This is the rear half of a toy robot's hollow head, split on the upright plane through the neck's axis; 60,000 a year. All heights count from the head's centre. The neck turns by hand, ±40°, in a torso collar of 13.3 mm bore that reaches from 27.3 to 31.4 mm below; a 13 × 1.5 mm rubber ring under the collar brakes it, and a ribbon 5.2 mm wide runs through it. Inside the torso, two stop faces stand 9.7 mm either side of the axis, behind it.

On each side the head holds a round disc centred on the split plane, whose flange is 29.6 mm across and lies 28.15 to 29.45 mm from the middle, with a flat 14 mm above its centre. A receiver of 6 × 3 × 7 mm with a 4.4 mm lens must look backward, 5 mm up, and see 50° to each side. Children may pull the head with 90 N or twist it with 0.34 N m.

Splitting at the neck's axis settles most of the shape. The neck, its bore and the grooves for the discs are all half-round here, so core and cavity, pulled straight apart, form them without slides. The half is moulded in ABS with 1.8 mm walls.

The half neck is 13 mm across with an 8 mm bore for the ribbon. Below the collar it ends in a flange of 8.6 mm radius, 1.5 mm thick, which squeezes the rubber ring to 1.3 mm and holds the head against a pull. With both halves closed, the neck's section is 82 mm², so 90 N gives 1.1 MPa.

A lug on the flange reaches 13.1 mm back and meets the torso's stops at 40°. There the force acts 9 mm from the axis, so 0.34 N m makes 38 N.

Small keys in the grooves meet the discs' flats and stop them turning. The receiver sits in a pocket behind a window that flares at 50°.

Four screws enter from behind through deep wells, 20 mm out and 16.5 mm up and down, so the face stays clean.

The model, in build123d:

```python
"""Head back."""

import math
from functools import cache
from build123d import *

def both_sides(half):
    """A whole outline from the corners of its right half."""
    return [*half, *((-p[0], *p[1:]) for p in reversed(half) if p[0])]


WALL = 1.8
BOSS_D, PILOT_D, CLEAR_D, WELL_D, TUBE_D, SPIGOT = 4.6, 1.7, 2.4, 4.7, 7.2, 1  # for 2.2 mm thread-forming screws
PILOT_DEPTH, CORE_DRAFT = 12, 0.55  # the deepest pilot hole, and the draft of small core pins
EASED = 1.3
HEAD_Z = 248
CHEST_ROWS = {-1: [(158, 21.5, 20, 9, 10), (165, 25, 23, 10, 12), (172, 29.8, 27, 13, 15), (179, 34, 29, 16, 17), (193, 38.2, 30.3, 19, 18), (207, 36, 28, 17, 16), (215, 33, 23, 15, 12), (220.6, 31, 17, 14, 8.5)],
              1: [(158, 21.5, 20, 9, 10), (165, 25, 23.5, 12, 10), (172, 29.8, 28, 18, 11), (179, 34, 30, 23, 12), (193, 38.2, 30.3, 25, 12), (207, 36, 29, 23, 12), (215, 33, 25, 19, 11), (220.6, 31, 19.5, 16, 9)]}
UNDER = 2.15
NECK_D, NECK_BORE, COLLAR_Z, NECK_LUG = 13, 8, 220.7, [(6.2, 5), (6.1, 7.65), (1.6, 13.1)]
HEAD_ROWS = [(0, 27, 25.8, 8), (16.5, 26.8, 25.5, 8), (20.5, 26, 24.8, 9), (23.5, 24.4, 23.6, 11), (25, 22.6, 22.6, 13)]
EAR = [(20.8, 20.5), (20.5, 26.8), (19.3, 27.4), (18.9, 28.3), (14.8, 31.2), (12, 31.5)]  # radius, x
EAR_R, EAR_GROOVE, EAR_FLAT = 13.6, (15, 28, 29.6), 14
VISOR = both_sides([(16.4, -22.5, 5), (16.6, 21, 0.8)])
HEAD_SCREW, FACE_SCREW, FACE_Y, MASK_GAP = (20, 16.5), (21, 0), -15, 1.2
VISOR_FRAME, FRAME_RISE = both_sides([(19.5, -25, 6), (21, 24.4, 3)]), 0.6
REAR_EYE_Z = 5
REAR_SEAT = 22.6
RECEIVER = (6, 3, 7)
LENS_D = 4.4


def tan(degrees):
    return math.tan(math.radians(degrees))


def spot(axis, at, h):
    """The point at height h along an axis; at is (y, z) for X, (x, z) for Y and (x, y) for Z."""
    return Vector({"X": (h, at[0], at[1]), "Y": (at[0], h, at[1]), "Z": (at[0], at[1], h)}[axis])


def rect(u0, u1, v0, v1, r=0):
    return [(u0, v0, r), (u1, v0, r), (u1, v1, r), (u0, v1, r)]


def inset(corners, by):
    """An outline (u, v, corner radius) with each side moved inward; by is one distance, or one for each side."""
    n = len(corners)
    by = by if isinstance(by, list) else [by] * n
    pts = [complex(*c[:2]) for c in corners]
    hand = math.copysign(1, sum((a.conjugate() * b).imag for a, b in zip(pts, pts[1:] + pts[:1])))
    ways = [(b - a) / abs(b - a) for a, b in zip(pts, pts[1:] + pts[:1])]
    moved = []
    for k, corner in enumerate(corners):
        before, after = ways[k - 1], ways[k]
        a, b, turn = pts[k] + 1j * hand * before * by[k - 1], pts[k] + 1j * hand * after * by[k], (before.conjugate() * after).imag
        p = a + before * ((b - a).conjugate() * after).imag / turn
        radius = corner[2] if len(corner) > 2 else 0
        moved.append((p.real, p.imag, radius and max(radius - math.copysign(1, turn * hand) * (by[k - 1] + by[k]) / 2, 0.4)))
    return moved


def outline(corners, place):
    """A closed wire of lines and arcs; place turns (u, v) into a point. Radii shrink where they would not fit."""
    n, pts = len(corners), [place(*c[:2]) for c in corners]
    half = [math.radians((pts[k] - pts[k - 1]).get_angle(pts[(k + 1) % n] - pts[k])) / 2 for k in range(n)]
    wish = [(c[2] if len(c) > 2 else 0) * math.tan(h) for c, h in zip(corners, half)]
    fits = [min(1, 0.96 * (pts[(k + 1) % n] - pts[k]).length / max(wish[k] + wish[(k + 1) % n], 1e-9)) for k in range(n)]
    bends = []
    for k, p in enumerate(pts):
        back, on, reach = (pts[k - 1] - p).normalized(), (pts[(k + 1) % n] - p).normalized(), wish[k] * min(fits[k - 1], fits[k])
        bends.append((p + back * reach, p + (back + on).normalized() * reach * math.tan(half[k] / 2), p + on * reach) if reach else (p, None, p))
    edges = []
    for (a, middle, b), following in zip(bends, bends[1:] + bends[:1]):
        if middle is not None:
            edges.append(Edge.make_three_point_arc(a, middle, b))
        edges.append(Edge.make_line(b, following[0]))
    return Wire(edges)


def stack(axis, levels, ruled=True):
    """A loft through (height, corners) along an axis."""
    return Solid.make_loft([outline(corners, lambda u, v, h=h: spot(axis, (u, v), h)) for h, corners in levels], ruled)


def slab(corners, axis, a, b, draft=1.0):
    """An outline drawn from a to b along an axis, narrowing by its draft."""
    return stack(axis, [(a, corners), (b, inset(corners, abs(b - a) * tan(draft)))])


def turned(profile, axis, at=(0, 0)):
    """A profile of (radius, height) revolved about an axis through at."""
    face = Face(Wire.make_polygon([spot(axis, (at[0], at[1] + r), h) for r, h in profile]))
    return Solid.revolve(face, 360, Axis(spot(axis, at, 0), spot(axis, (0, 0), 1)))


def rod(d, axis, at, a, b, draft=0.0, bore=0):
    """A pin of diameter d at a, narrowing by its draft toward b."""
    return turned([(bore / 2, a), (d / 2, a), (d / 2 - abs(b - a) * tan(draft), b), (bore / 2, b)], axis, at)


def between(rows, t):
    """The row at t, on curves through the given rows that never overshoot them."""
    k = max(0, min(len(rows) - 2, sum(row[0] <= t for row in rows) - 1))
    step = rows[k + 1][0] - rows[k][0]
    s = (t - rows[k][0]) / step

    def slope(j, i):
        p, q = ((rows[m + 1][i] - rows[m][i]) / (rows[m + 1][0] - rows[m][0]) for m in (max(j - 1, 0), min(j, len(rows) - 2)))
        return 2 * p * q / (p + q) if p * q > 0 else 0

    return [(1 + 2 * s) * (1 - s) ** 2 * rows[k][i] + s * (1 - s) ** 2 * step * slope(k, i) + s * s * (3 - 2 * s) * rows[k + 1][i] + s * s * (s - 1) * step * slope(k + 1, i)
            for i in range(1, len(rows[0]))]


def half_body(rows, section, place, wall, past, count=0, lean=(0.03, 0.03)):
    """One half of a link, lofted through rows (t, sizes). section gives a row's corners (u from the seam, v across), place turns (t, u, v) into a point.
    With wall it is the body that far under the skin, reaching past the seam. count: the number of sections of a smooth loft, or 0 for facets. lean: draft of both ends."""
    first, last = rows[0][0] + wall, rows[-1][0] - wall
    stations = [first + (last - first) * k / (count - 1) for k in range(count)] or [first, *(row[0] for row in rows[1:-1]), last]

    def corners_at(t):
        if count:
            return section(*between(rows, t))
        a, b = next(((a, b) for a, b in zip(rows, rows[1:]) if t <= b[0]), rows[-2:])
        return section(*(p + (q - p) * (t - a[0]) / (b[0] - a[0]) for p, q in zip(a[1:], b[1:])))

    wires = []
    for t in stations:
        corners, low, high, walls = corners_at(t), corners_at(t - 0.2), corners_at(t + 0.2), []
        for k in range(len(corners) - 1):
            way = complex(*corners[k + 1][:2]) - complex(*corners[k][:2])
            drift = sum(complex(*high[j][:2]) - complex(*low[j][:2]) for j in (k, k + 1)) / 0.8
            walls.append(wall * math.hypot(1, (way.conjugate() * drift).imag / abs(way)))
        corners = inset(corners, [*walls, -past])
        share = (t - first) / (last - first)
        tilt = lean[0] * (1 - share) - lean[1] * share
        wires.append(outline(corners, lambda u, v: Vector(place(t + tilt * u, u, v))))
    return Solid.make_loft(wires, not count)


def past_seam(wall):
    """How far a body under the skin runs on past the seam, where it is cut off at last."""
    return 1 + 2 * abs(wall)


def beyond(axis, side, at=0, splay=0):
    """All that lies on the other side of a seam."""
    seam = Plane(spot(axis, (0, 0), at), z_dir=spot(axis, (0, splay), 1) * -side)
    return Solid.make_box(600, 600, 150, seam.shift_origin(seam.from_local_coords((-300, -300))))


def one(shape):
    """The main solid of a result, without offcuts."""
    return max((solid for item in (shape if isinstance(shape, list) else [shape]) for solid in item.solids()), key=lambda solid: len(solid.faces()))


def within(body, *features):
    """Bosses and ribs, trimmed to a body under the skin."""
    return [one(feature & body) for feature in features]


def pilot(axis, at, mouth, way, depth=PILOT_DEPTH):
    """The hole that a screw cuts into; the screw advances along way."""
    return rod(PILOT_D + 0.06, axis, at, mouth, mouth + way * depth, CORE_DRAFT)


def boss(axis, at, meet, way, length=30):
    return one(rod(BOSS_D, axis, at, meet, meet + way * length, -0.6).cut(pilot(axis, at, meet, way)))


def tube(axis, at, meet, way, length=50, wall_at=None):
    """The tube that a screw's head bears in; its mouth locates the boss, and is open on the side where a wall is near."""
    mouth, root = meet + way * SPIGOT, meet - way * length
    solid = turned([(0, meet), (BOSS_D / 2 + 0.1, meet), (BOSS_D / 2 + 0.2, mouth), (TUBE_D / 2, mouth), (TUBE_D / 2 + length * tan(0.6), root), (0, root)], axis, at)
    return one(solid.cut(rod(14, axis, (at[0] + 4.6 * wall_at[0], at[1] + 4.6 * wall_at[1]), meet, mouth + way))) if wall_at else solid


def tie(axis, at, meet, way, wall_at, half=1.8, length=30):
    """A web that joins a boss or tube fully to the wall beside it."""
    du, dv = wall_at
    return slab([(at[0] + a * du - b * dv, at[1] + a * dv + b * du) for a, b, _ in rect(1.1, 7, -half, half)], axis, meet, meet + way * length, -0.6)


def well(axis, at, meet, way, length=60):
    """The room for the screw and its driver in that tube."""
    seat, out = meet - way * WALL, meet - way * length
    return turned([(0, meet + way * 0.1), (CLEAR_D / 2, meet + way * 0.1), (CLEAR_D / 2, seat), (WELL_D / 2, seat), (WELL_D / 2 + length * tan(0.6), out), (0, out)], axis, at)


def pair(at):
    return [(at[0], at[1]), (-at[0], at[1])]


def head_section(h, d, r):
    return [(0, h), (d - 8.5, h - 0.7, r), (d + 4.2, 0, 2.2 * (h - r)), (d - 8.5, 0.7 - h, r), (0, -h)]


@cache
def head_loft(side, wall=0.0):
    return half_body([(-x, *sizes) for x, *sizes in HEAD_ROWS[:0:-1]] + HEAD_ROWS, head_section, lambda x, u, z: (x, side * u, z), wall, past_seam(wall), 17)


def ears(profile):
    return [turned([(0, s * profile[0][1]), *((r, s * x) for r, x in profile), (0, s * profile[-1][1])], "X") for s in (1, -1)]


NECK_FLANGE = CHEST_ROWS[1][-1][0] - UNDER - WALL - 0.1 - EASED - HEAD_Z  # its top, from the head's centre


def visor_window(play=0.0):
    return slab(inset(VISOR, play - 0.1), "Y", -12, -30, 0.7)


def head_openings():
    """At the seam: the neck's bore, and the hollow of each ear with the groove for its disc."""
    r, inner, outer = EAR_GROOVE
    return [rod(NECK_BORE, "Z", (0, 0), NECK_FLANGE - 2.5, -20),
            *ears([(19, 20), (18.7, 25.2), (17.2, 26.2), (EAR_R - 0.8, 26.6), (EAR_R - 0.8, inner), (r, inner + 0.05), (r, outer - 0.05), (EAR_R, outer), (EAR_R, 33)])]


def rear_window():
    """Flared, so that the receiver's lens sees 50 degrees to each side."""
    r = LENS_D / 2 + 0.15
    return turned([(0, REAR_SEAT - 0.1), (r, REAR_SEAT - 0.1), (r, REAR_SEAT + 1.2), (r + 3 * tan(50), REAR_SEAT + 4.2), (0, REAR_SEAT + 4.2)], "Y", (0, REAR_EYE_Z))


side = 1

r, inner, outer = EAR_GROOVE
screws, shoulder, flange = [(x, way * z) for x, z in pair(HEAD_SCREW) for way in (1, -1)], COLLAR_Z + 0.02 - HEAD_Z, NECK_FLANGE - 1.5
neck = turned([(0, flange - 0.1), (8.6, flange + 0.1), (8.6, NECK_FLANGE - 0.06), (NECK_D / 2, NECK_FLANGE), (NECK_D / 2, shoulder), (8.4, shoulder + 0.08), (9, shoulder + 1.4), (0, shoulder + 1.4)], "Z")
with BuildPart() as head:
    add([head_loft(side), *ears(EAR), neck])
    if side < 0:
        add(one(head_loft(side, -FRAME_RISE) & slab(VISOR_FRAME, "Y", -8, -30, 2)))
    add([head_loft(side, WALL), beyond("Y", side), *head_openings()], mode=Mode.SUBTRACT)
    clip = head_loft(side, WALL / 2)
    add(within(clip, *((tube if side > 0 else boss)("Y", at, 0, -1) for at in screws)))
    add([slab(rect(s * inner - 0.5 * s, s * outer + 0.1 * s, EAR_FLAT + 0.1, r + 0.3), "Y", 0, side * 5.4, 0) for s in (1, -1)])  # keys for the ears
    if side > 0:
        add(stack("Y", [(y, rect(-x, x, flange + 0.05 + y * tan(0.6), NECK_FLANGE - 0.03 - y * tan(0.6))) for x, y in NECK_LUG]))  # its flanks stop the neck
        w, _, h = RECEIVER
        seat = rect(-w / 2 - 0.15, w / 2 + 0.15, REAR_EYE_Z - h / 2 - 0.15, REAR_EYE_Z + h / 2 + 0.15)
        add(within(clip, slab(inset(seat, -1.2), "Y", REAR_SEAT - 1.2, 30, -1)))
        add([*(well("Y", at, 0, -1) for at in screws), slab(seat, "Y", REAR_SEAT, REAR_SEAT - 2, -1), rear_window()], mode=Mode.SUBTRACT)
    else:
        add(within(clip, *(boss("Y", at, FACE_Y - MASK_GAP, -1) for at in pair(FACE_SCREW)), *(tie("Y", at, -4, -1, (math.copysign(1, at[0]), 0), 1.5) for at in screws)))
        add(visor_window(), mode=Mode.SUBTRACT)

result = head.part
```
